- Closes a quadcopter's rotor gearbox from above, carries the upper shaft bearing, and passes up to 0.6 N of lift to the body.
- Datum: rotor axis, at the top of the gearbox's base plate; x toward the motor.
- Bearing: bronze bush, 4 outside, 2 bore, 2 long, lower face at z 6.4.
- Inside: wheel 22.6 across, z 5.0 to 7.6, hollowed from above to z 5.9 within 19.2 across, round a hub 3.8 across that ends at z 6.25 under the bush; wheel and hub float 0.15 each way; at x 13.26 a 5.4 mm pinion up to z 7.9, on a 1 mm shaft that ends at 8.3.
- Base: ring 23.6 across, 1.4 high, with ribs reaching 24.1; motor sleeve 10.3 across at x 13.26, top at z 4.1.
- Body: opening 26.0 to 26.2 across; a collar bears down at z 5.3, 4.3 to 5.25 from the motor's axis; at x -14.6 a 1.7 screw crosses a gap 1.0 high and 4.2 wide.
- The propeller's hub begins at z 10.
- Motor heat must get out.
- 400,000 a year.

Lift tries to push the bush out through the top, so I seat it from below against a 1 mm lip with a 2.6 mm hole. The 3.96 mm seat then only keeps it from dropping.

The cover is ABS, moulded, with 1 mm walls. It is 26 mm across at the foot and tapers by 1 degree, which frees it from the mould and leaves over 0.5 mm round the wheel. The ceiling at z 8.4 would almost touch the motor's shaft, so a 1.4 mm hole lies over it.

Two places hold it down. Round the motor's lobe a 1.2 mm flange is trapped between sleeve and collar, and opposite it a 1 mm tab fills the gap at the screw.

For cooling, six windows 4.2 mm wide break through the rim and are open at the top, so they need no slides; two curved slots in the roof add to them.

CAD program (FreeCAD, mm):

```python
"""Pod cover."""

import math
import FreeCAD as App
import Part
from FreeCAD import Vector

WALL = 0.9
PLAY = 0.1
CLEAR_D = 1.9
GATE_ROOM = 0.6  # left free for the stump of an edge gate
MODULE = 0.4
WHEEL_TEETH = 55
PINION_TEETH = 11
SPREAD = 0.06
MOTOR_X = MODULE * (WHEEL_TEETH + PINION_TEETH) / 2 + SPREAD  # the mesh stays free at 0.1 less and in contact at 0.1 more
COVER_R, COVER_H, COVER_TAPER, COVER_WALL = 13, 9.4, 1, 1
LOBE_R, LOBE_HOLE, OIL_HOLE_X = 4.1, 1.4, 6.5
WINDOW_ANGLES, WINDOW_W, WINDOW_R, WINDOW_Z = range(30, 360, 60), 4.2, 11.4, 5.9
ARC_R, ARC_W, ARC_FROM, ARC_TO = 8.8, 1.6, 52, 128
POD_SCREW_X = -14.6
COVER_TAB_W, COVER_TAB_T = 4, 1  # the pod's screw clamps this tab between the shells
COLLAR_H = 6.2
SLEEVE_R = 5.15
SLEEVE_TOP = 4.1
COVER_GATE_X = MOTOR_X + SLEEVE_R + PLAY - GATE_ROOM
BUSH_D = 4
BUSH_L = 2
BUSH_GRIP = 0.04
BUSH_BOSS_D = 5.9
TOP_BUSH_Z = 6.4

ORIGIN, UP = Vector(0, 0, 0), Vector(0, 0, 1)


def post(d, z0, z1, taper=1):
    """A round boss or core pin, d across at z1 and wider toward z0."""
    height = abs(z1 - z0)
    wide = d / 2 + height * math.tan(math.radians(taper))
    return Part.makeCone(wide, d / 2, height, Vector(0, 0, z0), Vector(0, 0, z1 - z0))


def rectangle(length, width, z):
    """A closed wire, centred on the z axis."""
    x, y = length / 2, width / 2
    return Part.makePolygon([Vector(-x, -y, z), Vector(x, -y, z), Vector(x, y, z), Vector(-x, y, z), Vector(-x, -y, z)])


def rib(length, width, z0, z1, taper=0.7):
    """A rib or pocket, length by width at z1 and larger toward z0."""
    grow = 2 * abs(z1 - z0) * math.tan(math.radians(taper))
    return Part.makeLoft([rectangle(length, width, z1), rectangle(length + grow, width + grow, z0)], True, True)


def turned(profile):
    """A body of revolution about z from (radius, z) corners."""
    points = [Vector(r, 0, z) for r, z in profile]
    return Part.Face(Part.makePolygon(points + points[:1])).revolve(ORIGIN, UP, 360)


def cover_body(inset):
    shrink = COVER_H * math.tan(math.radians(COVER_TAPER))
    body = post(2 * (COVER_R - shrink - inset), -inset, COVER_H - inset, COVER_TAPER)
    lobe = post(2 * (LOBE_R - inset), SLEEVE_TOP - inset, COVER_H - inset, COVER_TAPER)
    lobe.rotate(ORIGIN, UP, 180)  # the lobe's seam lies inside the round body
    lobe.translate(Vector(MOTOR_X, 0, 0))
    return body.fuse(lobe).removeSplitter()


def cover_windows():
    windows = []
    for a in WINDOW_ANGLES:
        window = rib(4, WINDOW_W, COVER_H + 1, WINDOW_Z, 2)
        window.translate(Vector(WINDOW_R + 2, 0, 0))
        window.rotate(ORIGIN, UP, a)
        windows.append(window)
    return windows


def arc_slot(start, end):
    """A slot through the top along an arc, with round ends."""
    def at(radius, angle, along=0):
        a = math.radians(angle)
        return Vector(radius * math.cos(a) - along * math.sin(a), radius * math.sin(a) + along * math.cos(a), COVER_H)

    half, middle = ARC_W / 2, (start + end) / 2
    inner, outer = ARC_R - half, ARC_R + half
    wire = Part.Wire([
        Part.Arc(at(outer, start), at(outer, middle), at(outer, end)).toShape(),
        Part.Arc(at(outer, end), at(ARC_R, end, half), at(inner, end)).toShape(),
        Part.Arc(at(inner, end), at(inner, middle), at(inner, start)).toShape(),
        Part.Arc(at(inner, start), at(ARC_R, start, -half), at(outer, start)).toShape(),
    ])
    return Part.Face(wire).extrude(Vector(0, 0, -COVER_WALL))


cover = cover_body(0)
top_face = max(cover.Faces, key=lambda f: f.CenterOfMass.z)
cover = cover.makeFillet(0.3, top_face.Edges)

# the upper shell's collar bears on this flange
flange = Part.makeCylinder(SLEEVE_R, COLLAR_H - WALL - SLEEVE_TOP, Vector(MOTOR_X, 0, SLEEVE_TOP))
flange = flange.cut(Part.makeBox(10, 40, 40, Vector(COVER_GATE_X, -20, -20)))  # a flat for the gate, under the collar
cover = cover.fuse(flange).removeSplitter()

half = COVER_TAB_W / 2
corners = [
    Vector(POD_SCREW_X, -half, 0),
    Vector(POD_SCREW_X + COVER_TAB_W, -half, 0),
    Vector(POD_SCREW_X + COVER_TAB_W, half, 0),
    Vector(POD_SCREW_X, half, 0),
]
outline = Part.Wire([
    Part.LineSegment(corners[0], corners[1]).toShape(),
    Part.LineSegment(corners[1], corners[2]).toShape(),
    Part.LineSegment(corners[2], corners[3]).toShape(),
    Part.Arc(corners[3], Vector(POD_SCREW_X - half, 0, 0), corners[0]).toShape(),
])
tab = Part.Face(outline).extrude(Vector(0, 0, COVER_TAB_T))
tab = tab.cut(Part.makeCylinder(CLEAR_D / 2, COVER_TAB_T + 2, Vector(POD_SCREW_X, 0, -1)))
cover = cover.fuse(tab).removeSplitter()

cover = cover.cut(cover_body(COVER_WALL))
cover = cover.cut(post(2 * (SLEEVE_R + PLAY), -1, SLEEVE_TOP).translated(Vector(MOTOR_X, 0, 0)))
for x in (MOTOR_X, OIL_HOLE_X):
    cover = cover.cut(Part.makeCylinder(LOBE_HOLE / 2, 30, Vector(x, 0, -15)))

cover = cover.fuse(post(BUSH_BOSS_D, COVER_H - 0.5, TOP_BUSH_Z)).removeSplitter()
seat, top = (BUSH_D - BUSH_GRIP) / 2, TOP_BUSH_Z + BUSH_L  # as tight as ABS bears; the lip and the gear's hub shut the bush in
cover = cover.cut(turned([(0, TOP_BUSH_Z), (seat + 0.25, TOP_BUSH_Z), (seat, TOP_BUSH_Z + 0.3), (seat, top), (1.3, top), (1.3, COVER_H), (0, COVER_H)]))

for window in cover_windows():
    cover = cover.cut(window)
for start in (ARC_FROM, ARC_FROM + 180):
    cover = cover.cut(arc_slot(start, start + ARC_TO - ARC_FROM))

result = cover
Part.show(result)
```
